A servomotor's rotor needs a part at the front end of its core that closes the core and offers metal to remove for balancing. Depths are from the core's front face, toward the shaft end.

- Core 66 across, with magnets round it from radius 33 to 36.5. Their field must not be short-circuited.
- Shaft: seat 33.04 in diameter, steel; a collar of 37 starts at 6. The part goes on from the core's side, before the core, and passes the core's own seat, which is 32.04 in diameter and knurled.
- A fixed bearing hub, bore 62 and outside 71, ends at 4. The stator's bore is 75.
- Up to 4,200 rpm and 120 °C; it may not loosen or turn.
- 3,000 rotors a year, one each.

Aluminium 6061-T6 isn't magnetic, so it can touch the magnets' ends, and it is light and easy to drill for balance. A round part at 3,000 a year is turned from bar.

- The bore is 32.96, so it is shrunk on 0.08 tight. At 120 °C aluminium outgrows steel by 33 x 0.0000115 x 100 = 0.04, and half the grip is left.
- The rim is 72 across and 3 thick. It covers the core and most of the magnets' ends, and passes the fixed hub with 1 mm to spare.
- A hub 40 across brings the length to 6, so the part bears on the collar. It turns freely inside the 62 bore, and more than doubles the length of the grip.
- A flat-bottomed 6 mm hole, 2 deep in the rim at radius 30, removes 0.15 g, or about 4.6 g mm. It leaves 1 mm of aluminium, so the cutter stays out of the core and the core stays closed.
- Chamfers of 0.5 at both ends of the bore lead it onto the seat.

The part in build123d (millimetres):

```python
"""Front balancing disc."""

from build123d import *

LEAD_IN = 0.5
CORE_BORE = 32
DISC_D, DISC_T, DISC_HUB_D, DISC_L = 72, 3, 40, 6
DISC_BORE = CORE_BORE - 0.04  # shrunk on 0.08 tight, of which half is left at 120 C
DISC_STEP = 1  # the front disc's bore and seat are this much larger, so that it passes the knurl
FRONT_DISC_BORE = DISC_BORE + DISC_STEP


def outline(corners, plane=Plane.XY):
    """A face through corners (x, y), or (x, y, radius) where they are rounded."""
    with BuildSketch(plane) as sketch:
        with BuildLine():
            Polyline([c[:2] for c in corners], close=True)
        make_face()
        for x, y, radius in (c for c in corners if len(c) == 3):
            fillet(sketch.vertices().sort_by_distance((x, y, 0))[0], radius)
    face = sketch.sketch.face()
    return face if face.normal_at().dot(plane.z_dir) > 0 else -face


def section(corners):
    """Half a section of a round piece, from (radius, z)."""
    return outline(corners, Plane.XZ)


def bore_mouth(d, z, way):
    """The lead-in of a bore that opens at z toward way."""
    return [(d / 2 + LEAD_IN, z), (d / 2, z - way * LEAD_IN)]


bore = FRONT_DISC_BORE

with BuildPart() as disc:
    revolve(section([*bore_mouth(bore, 0, -1)[::-1], (DISC_D / 2, 0), (DISC_D / 2, DISC_T - LEAD_IN), (DISC_D / 2 - LEAD_IN, DISC_T),
                     (DISC_HUB_D / 2, DISC_T), (DISC_HUB_D / 2, DISC_L), *bore_mouth(bore, DISC_L, 1)]))

result = disc.part
```
